A hub motor's fixed axle lies in a steel saddle that is open downward. Your part closes the saddle and clamps the axle, and must come off from below with hand tools. Origin: on the axle's centre line, in the middle of the clamped length of 55 mm. The axle has level flats 8 mm above and below the centre, each 12 mm wide. The saddle's lower face is 7.8 mm below the centre, with four M6 threads at 17 mm along the axle and 18 mm across it, either way. Along the axle, a step in the saddle begins 29.5 mm inboard and the turning hub 31.5 mm outboard. The motor's peak torque of 36 N m tries to turn the flats. Wet grass and grit fly about. Quantity: 600 a year.

Clamping the lower flat directly means the cap must touch the axle before the saddle; the 0.2 mm difference in height sees to that. A flat plate is enough: S235, 6.35 mm thick, 55 x 56 mm, laser cut, with four 6.6 mm holes. It leaves 2 mm to the saddle's step and 4 mm to the hub.

At 36 N m the flat's edges press with 36 / 0.012 = 3 kN. Taken 6 mm off centre between bolts 36 mm apart, this bends the plate with 24 N m, or 65 MPa. The bolts bend it too, since they pull 12 mm outside the flat. At 2.5 kN each that is 162 MPa, close to yield together with the torque, so they are tightened to about 3 N m only. Zinc plating, unlike thick paint, does not creep under the clamp.

The part in build123d (millimetres):

```python
"""Axle cap. Clamps the axle's flats into the saddle from below.

x runs along the axle, z up. The origin is in the middle of the cap's upper face, 8 mm below the axle's centre line.
"""

from build123d import *

SIDES = (1, -1)
HEAVY = 6.35
CLEAR = {3: 3.2, 4: 4.5, 5: 5.5, 6: 6.6, 8: 9}  # clearance holes by thread
CAP_L = 55
CAP_W = 56
CAP_HOLES = [(s * 17, t * 18) for s in SIDES for t in SIDES]

with BuildPart() as cap:
    with BuildSketch():
        RectangleRounded(CAP_L, CAP_W, 5)
        with Locations(*CAP_HOLES):
            Circle(CLEAR[6] / 2, mode=Mode.SUBTRACT)
    extrude(amount=-HEAVY)

result = cap.part
```
